Hot and cold water cross from a valve pot's flat floor into a plastic adapter through two ports side by side. One seal has to keep both streams in and apart.
- Adapter: two counterbores 9 mm across and 1.6 mm deep, centres 10.8 mm apart, joined by a slot 2 mm wide and equally deep. A 4.8 mm port opens in the middle of each.
- The pot's floor closes flat on the counterbores' rims, with its ports in line.
- The seal must stay in the adapter while that is turned over and pushed into the pot, out of sight.
- Drinking water, 10 bar, up to 70 °C.
- 8,000 a year, replaceable by a plumber.

EPDM suits hot drinking water, and compression moulding gives both rings and the strap between them in one piece. A plumber then can't lose or forget one ring.

Each ring is 2 mm thick in a 1.6 mm seat, so the floor squeezes it by 20 %. The rubber needs somewhere to go. The 6.2 mm bore stands 0.7 mm back from the port all round, and the edges on the floor side are rounded by 0.6 mm. Against the water's pressure the counterbore's wall backs the ring.

At 9.2 mm outside the rings are 0.2 mm oversize and hold themselves in the adapter. The strap is 1.4 mm thick, below the 1.6 mm seat, so the floor doesn't press on it and the rings get all the squeeze.

The part in OpenSCAD (millimetres):

```openscad
// Twin seal. Two beaded rings and a thin strap.

$fn = 96;

SIDES = [-1, 1];
RUBBER_GRIP = 0.2;  // oversize that keeps a seal in its recess
TWIN_D = 9;
TWIN_BORE = 6.2;
TWIN_T = 2;
TWIN_SEAT = 1.6;
STRAP_W = 2;
CART_PORT_R = 6.25;
INLETS = [for (side = SIDES) [side * CART_PORT_R * cos(30), -CART_PORT_R * sin(30)]];  // hot, cold
BEAD_R = 0.6;

module ring() {
    r_in = TWIN_BORE / 2;
    r_out = (TWIN_D + RUBBER_GRIP) / 2;
    rotate_extrude()
        hull() {
            translate([r_in, -TWIN_T + BEAD_R])
                square([r_out - r_in, TWIN_T - BEAD_R]);
            for (x = [r_in + BEAD_R, r_out - BEAD_R])
                translate([x, -TWIN_T + BEAD_R])
                    circle(r = BEAD_R);
        }
}

module rings() {
    for (p = INLETS)
        translate(p)
            ring();
}

module strap() {
    h = TWIN_SEAT - 0.2;
    translate([-3 / 2, INLETS[0][1] - STRAP_W / 2, -h])
        cube([3, STRAP_W, h]);
}

union() {
    rings();
    strap();
}
```
